A small positioning stage slides 13 mm either way on two rows of crossed rollers, and one rail design must serve both sides of both rows: 2,000 a year, in room air at 10 to 40 °C. Measured from the corner of the plate's seat and shoulder, and from mid-length, the 2 mm rollers (1.8 mm long, in a 0.6 mm thick cage) run 6 mm out and 3.4 mm up, and the cage reaches 29 mm each way; the plate has M1.6 threads 1.7 mm out at ±8.5 and ±22.5 mm, and set screws with 1.6 mm tips may press on the rail's back 3.4 mm up at ±6 and ±20 mm. M2 end screws with 4.5 mm heads keep the rollers in, there is 6.4 mm of height, and an end roller takes 4 N from the payload plus 22 N sideways from the drive.

The rollers decide the steel. On a 45° flank, 22 N sideways becomes 31 N; with the payload that is 35 N on 1.0 mm of flank, or 0.418 × √(35 × 210,000/1.0) = 1,130 MPa. Soft steel would dent, so the rail is milled from 100Cr6, hardened to 60 HRC at the vee, then ground on seat, back and vee.

- **Section:** 5.5 × 6 mm. The width leaves 1 mm between facing rails, so the cage has 0.2 mm each side. A 0.4 mm slot at the vee's root gives the wheel run-out.
- **Length:** 60 mm, so the cages stay 1 mm inside the ends.
- **Screw notches:** 2.5 mm deep, which sinks the 1.6 mm heads. They open through the back, because a closed pocket would leave a 0.05 mm wall. They also miss the set screws' tips.
- **Ends:** an M2 thread 2.8 mm from the back puts the screw's head across the vee's root.
- **Symmetry:** both ends match, so one part turns to fit all four places.

The part in FreeCAD (millimetres):

```python
"""Rail. Its back is x = 0 and its seat z = 0."""

import math

import FreeCAD as App
import Part
from FreeCAD import Vector

PITCH = {1.6: 0.35, 2: 0.4, 2.5: 0.45, 3: 0.5, 6: 1}  # ISO metric coarse
GUIDE_GAP = 1
RAIL_L, RAIL_W, RAIL_H, VEE_Z = 60, 5.5, 6, 3.4
ROLLER_D = 2
VEE_DEPTH = ROLLER_D / math.sqrt(2) - GUIDE_GAP / 2
ROOT_W, ROOT_DEPTH = 0.4, 1.05  # grinding relief in the vee
RAIL_HOLE_X = 1.7
RAIL_HOLES = (-22.5, -8.5, 8.5, 22.5)
RAIL_HOLE_D = 1.9
NOTCH_W = 3.3
NOTCH_DEPTH = 2.5
STOP_X = 2.8
STOP_THREAD = 3.6


def drill_depth(d, thread):
    return thread + 1.6 * PITCH[d]


def tapped(d, thread, point, direction):
    """A blind tapped hole with the tap drill's run-out."""
    hole = Part.makeCylinder(d / 2, thread, point, direction)
    drill = Part.makeCylinder((d - PITCH[d]) / 2, drill_depth(d, thread), point, direction)
    return hole.fuse(drill)


def notch(y):
    """A round-ended notch, open at the back and the top."""
    r = NOTCH_W / 2
    z = RAIL_H - NOTCH_DEPTH
    a, b = Vector(0, y - r, z), Vector(RAIL_HOLE_X, y - r, z)
    c, d = Vector(RAIL_HOLE_X, y + r, z), Vector(0, y + r, z)
    wire = Part.Wire([
        Part.LineSegment(a, b).toShape(),
        Part.Arc(b, Vector(RAIL_HOLE_X + r, y, z), c).toShape(),
        Part.LineSegment(c, d).toShape(),
        Part.LineSegment(d, a).toShape(),
    ])
    return Part.Face(wire).extrude(Vector(0, 0, NOTCH_DEPTH))


root_x = RAIL_W - ROOT_DEPTH
root_edge_x = RAIL_W - VEE_DEPTH + ROOT_W / 2  # where the relief meets the 45 degree flanks
profile = [
    (0, 0), (RAIL_W, 0), (RAIL_W, VEE_Z - VEE_DEPTH),
    (root_edge_x, VEE_Z - ROOT_W / 2), (root_x, VEE_Z - ROOT_W / 2),
    (root_x, VEE_Z + ROOT_W / 2), (root_edge_x, VEE_Z + ROOT_W / 2),
    (RAIL_W, VEE_Z + VEE_DEPTH), (RAIL_W, RAIL_H), (0, RAIL_H), (0, 0),
]
wire = Part.makePolygon([Vector(x, -RAIL_L / 2, z) for x, z in profile])
rail = Part.Face(wire).extrude(Vector(0, RAIL_L, 0))

for y in RAIL_HOLES:
    rail = rail.cut(notch(y))
    rail = rail.cut(Part.makeCylinder(RAIL_HOLE_D / 2, RAIL_H, Vector(RAIL_HOLE_X, y, 0)))
for s in (-1, 1):
    rail = rail.cut(tapped(2, STOP_THREAD, Vector(STOP_X, s * RAIL_L / 2, VEE_Z), Vector(0, -s, 0)))

result = rail.removeSplitter()
Part.show(result)
```
